A floor-standing welding machine has a welded cabinet frame. This member ties its left and right sides together, at floor level and under the table.

- It joins frame members of S235, 60 mm square, whose facing sides are 1,156 mm apart. All outer faces are to be flush.
- Worst load: 2,000 N down at mid-span, with less than 1 mm of sag.
- In two of the five places an electrical panel stands on it and is held by one M4 screw, 378 mm right of the middle, on the centreline of the upper face.
- Both ends are closed by the joints, and the frame is heated afterwards.
- Indoor use. 600 a year; one version should serve all five places.

The neighbours fix the length at 1,156 mm and the outside at 60 mm, so the choice left is the section. Square tube in S235 welds to the frame without a change of steel and needs only a saw cut at each end.

With a 4 mm wall, the section modulus is about 14,900 mm³. The load gives 2,000 × 1,156 / 4 = 578,000 N mm, or 39 MPa. Taken as simply supported, the rail sags 0.7 mm, inside the limit.

The 4 mm wall also gives the panel's M4 screw nearly six turns of thread, so it needs no nut inside a tube that nobody can reach. Welding closes both ends; a 3.4 mm hole at the middle of one side lets hot air out. Every rail has the M4 hole, used or not, so there is one piece to saw and stock.

CAD program (CadQuery, mm):

```python
"""Cross rail."""

import cadquery as cq

WIDTH = 1280
SKIN = 2
TUBE, TUBE_WALL, TUBE_R = 60, 4, 6
FRAME_X = WIDTH / 2 - SKIN
CROSS_RAIL_L = 2 * (FRAME_X - TUBE)
PANEL_X = 400
PANEL_SCREW_X = PANEL_X - 22


def square_tube(length):
    bore = TUBE - 2 * TUBE_WALL
    inside = cq.Workplane("XY").box(length, bore, bore).edges("|X").fillet(TUBE_R - TUBE_WALL)
    return (
        cq.Workplane("XY")
        .box(length, TUBE, TUBE)
        .edges("|X")
        .fillet(TUBE_R)
        .cut(inside)
        .faces("<Y")
        .workplane(origin=(0, 0, 0))
        .hole(3.4, TUBE_WALL)  # vent for welding
    )


tube = (
    square_tube(CROSS_RAIL_L)
    .faces(">Z")
    .workplane(origin=(PANEL_SCREW_X, 0, 0))
    .hole(4, TUBE_WALL)
)

result = tube
```
